Dust and chips fall on a ball screw module, and this part keeps them off the screw. It lies on the flanges of two end plates whose outer faces are 939 mm apart. M3 screws stand 6 mm in from those faces and 17.2 mm either side of the centreline. A motor plate, 45 mm wide on top, also supports it from 131.5 to 143.5 mm along. Heights count from these seats. The carriage's two arms pass outside it, 90 mm apart, and their roots run 19 mm below. The middle of the carriage passes 11 mm below. A flat load plate crosses 5 mm above. The end plates are 74 mm wide at the seats and 80 mm at 10 mm below. Someone may lean on it with 50 N. For greasing it must draw out endwise under the load plate. We need 1,000 a year.

The longest free span is about 790 mm, from the motor plate to the far screws, and the carriage runs 11 mm underneath. A flat 2 mm strip would sag about 6 mm under its own weight and touch the carriage under a hand. I turn the edges down into skirts, 12 mm deep overall. The sag is then about 0.3 mm, and 50 N in the middle bends it about 5 mm.

That section is constant, so it is extruded in 6063-T6, sawn to 939 mm, drilled in a jig and anodised, with the screws' seats masked for the earth contact. A width of 86 mm leaves 2 mm to each arm. Inside, 82 mm passes over the end plates when the cover is drawn out. The top is 2 mm thick, so the screw heads stay under the load plate.

Fifteen shallow grooves, 0.6 mm deep, run along the top. Two bands are left smooth where the screw heads sit.

CAD program (build123d, mm):

```python
"""Cover. The origin is midway along it, on its underside at the height of the seats; the brief measures along from one end."""

from build123d import *

CLEAR = {3: 3.4, 4: 4.5, 5: 5.5, 6: 6.6}
DIE_R = 0.5  # lower edges of the skirts
LENGTH = 936
COVER_W, COVER_T, COVER_SKIRT, COVER_R = 86, 2, 12, 3  # 2 clear of each arm
RIB_PITCH, RIB_GROOVE_W, RIB_GROOVE_DEPTH = COVER_W / 20, 2, 0.6
RIB_GROOVES = [k * RIB_PITCH for k in range(-8, 9) if abs(k) != 4]
COVER_SCREW_Y = 4 * RIB_PITCH  # on the two smooth bands
COVER_SCREW_IN = 6  # from the cover's ends
SHEET_T = 1.5
COVER_L = LENGTH + 2 * SHEET_T
COVER_HOLES = [(end * (COVER_L / 2 - COVER_SCREW_IN), side * COVER_SCREW_Y) for end in (-1, 1) for side in (-1, 1)]


def cover_section():
    with BuildSketch(Plane.YZ) as section:
        with Locations((0, COVER_T)):
            RectangleRounded(COVER_W, 2 * COVER_SKIRT, COVER_R, align=(Align.CENTER, Align.MAX))
        RectangleRounded(COVER_W - 2 * COVER_T, 2 * (COVER_SKIRT - COVER_T), COVER_R - COVER_T, align=(Align.CENTER, Align.MAX), mode=Mode.SUBTRACT)
        with Locations((0, COVER_T - COVER_SKIRT)):
            Rectangle(COVER_W, COVER_SKIRT, align=(Align.CENTER, Align.MAX), mode=Mode.SUBTRACT)
        fillet(section.vertices().group_by(Axis.Y)[0], DIE_R)
        radius = (RIB_GROOVE_W**2 / 4 + RIB_GROOVE_DEPTH**2) / (2 * RIB_GROOVE_DEPTH)
        with Locations(*[(y, COVER_T - RIB_GROOVE_DEPTH + radius) for y in RIB_GROOVES]):
            Circle(radius, mode=Mode.SUBTRACT)
    return section.sketch


with BuildPart() as cover:
    extrude(cover_section(), amount=COVER_L / 2, dir=(1, 0, 0), both=True)
    with Locations(*COVER_HOLES):
        Hole(CLEAR[3] / 2)

result = cover.part
```
